A rack power strip is wired through its open right side, which this part then closes. Along the strip from the supply end, the case is 75 mm high up to 168 mm and 44 mm up to 606 mm. M3 threads wait behind the wall: 68.5 mm high at 14 and 161; 37.5 mm high at 168, 276.75, 385.25, 493.75 and 592; 51 mm high at 14; 25 mm high at 592; and 10.5 mm high at 63.1, 128.3, 197.5, 247.5, 306, 356, 414.5, 464.5, 523 and 573 mm. At each of the last eight stations a hinged wire, 1.6 mm thick, can pass the wall's foot 24 mm to either side. Its 12 mm pivot ends turn 2 mm above the underside and 2 mm inside the outer face, below a sloping floor edge, and must not escape. Closing a wire by hand presses each leg on the wall's top edge with up to 28 N. We need 3,000 a year.

Besides closing the case, the wall is half of up to sixteen hinges. I fold a 4 mm sill inward along its foot: the pivots lie in that bend and the sloping floor edge shuts them in from above.

Each leg comes out through a slot 3 mm wide and 6 mm high. At 222.5, 331, 439.5 and 548 mm the legs of two wires stand side by side; their slots, 2 mm apart between centres, merge into one 5 mm wide. A 12 mm pivot lying along the wall cannot pass even 5 mm, so no separate hinge parts are needed. The slots run on through the sill, so the wires can be hooked in before the wall is fitted.

The top edge is the wires' upright stop. It steps from 75 to 44 mm with the case.

The part is 1 mm DC01 steel, punched, folded once and powder coated. Nineteen countersinks keep the M3 heads within 0.3 mm of flush, clear of the swinging wires. They stay free of powder, so that a toothed washer in one of them can earth the wall.

The model, in FreeCAD:

```python
"""Right wall. Its sill shuts the retainers' pivots in under the floor's bevel, outside the wiring space."""

import math

import FreeCAD as App
import Part
from FreeCAD import Vector

T, BEND_R = 1, 1
WIDTH, LENGTH = 44, 606
LOW, HIGH, BOX_L = 44, 75, 168  # depth at the outlets, depth and length of the breaker box
SILL = 4
SCREW_DOWN = 6.5
SINK_D, SINK_HOLE = 5.5, 4.2
PITCH, BLOCK_PITCH, FIRST_BLOCK = 25, 108.5, 222.5
BLOCKS = [FIRST_BLOCK + k * BLOCK_PITCH for k in range(4)]
GAPS = [y + BLOCK_PITCH / 2 for y in BLOCKS[:3]]
PORT_W, PORT_H, PORT_SPAN = 3, 6, 48  # slots in the right wall, too narrow for a pivot to slide out
SEATS = [y + side * PITCH for y in BLOCKS for side in (-1, 1)]
PORTS = [y + side * PORT_SPAN / 2 for y in SEATS for side in (-1, 1)]
BREAKERS = [63.1, 128.3]
END_SCREW = 14
BOX_SCREWS = [END_SCREW, BOX_L - 7]
COVER_SCREWS = [BOX_L, *GAPS, LENGTH - END_SCREW]
LIP_SCREWS = [(y, top - SCREW_DOWN) for top, row in ((HIGH, BOX_SCREWS), (LOW, COVER_SCREWS)) for y in row]
EAR_SCREWS = [(END_SCREW, 51), (LENGTH - END_SCREW, 25)]
UPSTAND_SCREWS = [(y, 10.5) for y in (*BREAKERS, *SEATS)]  # one between the pivots of each retainer
CASE_SCREWS = LIP_SCREWS + EAR_SCREWS + UPSTAND_SCREWS


def bend(radius):
    """Quarter arc from the sill up to the wall."""
    x, z = WIDTH / 2 - T - BEND_R, T + BEND_R
    d = radius * math.sqrt(0.5)
    return Part.Arc(Vector(x, 0, z - radius), Vector(x + d, 0, z - d), Vector(x + radius, 0, z)).toShape()


def countersunk(y, z):
    """Screw hole sunk into the outer face of the wall."""
    start, inward = Vector(WIDTH / 2, y, z), Vector(-1, 0, 0)
    hole = Part.makeCylinder(SINK_HOLE / 2, SILL, start, inward)
    return hole.fuse(Part.makeCone(SINK_D / 2, 0, SINK_D / 2, start, inward))


outer = bend(T + BEND_R)
inner = bend(BEND_R)
top = Part.makePolygon([
    Vector(WIDTH / 2, 0, T + BEND_R),
    Vector(WIDTH / 2, 0, HIGH),
    Vector(WIDTH / 2 - T, 0, HIGH),
    Vector(WIDTH / 2 - T, 0, T + BEND_R),
])
sill = Part.makePolygon([
    Vector(WIDTH / 2 - T - BEND_R, 0, T),
    Vector(WIDTH / 2 - SILL, 0, T),
    Vector(WIDTH / 2 - SILL, 0, 0),
    Vector(WIDTH / 2 - T - BEND_R, 0, 0),
])
profile = Part.Wire([outer, *top.Edges, inner, *sill.Edges])
wall = Part.Face(profile).extrude(Vector(0, LENGTH, 0))

above_cover = Part.makeBox(WIDTH, LENGTH, HIGH, Vector(-WIDTH / 2, BOX_L, LOW))
ports = [Part.makeBox(WIDTH, PORT_W, PORT_H, Vector(-WIDTH / 2, y - PORT_W / 2, 0)) for y in PORTS]
ports = ports[0].multiFuse(ports[1:]).removeSplitter()
screws = [countersunk(y, z) for y, z in CASE_SCREWS]

result = wall.cut(above_cover).cut(ports).cut(screws).removeSplitter()
Part.show(result)
```
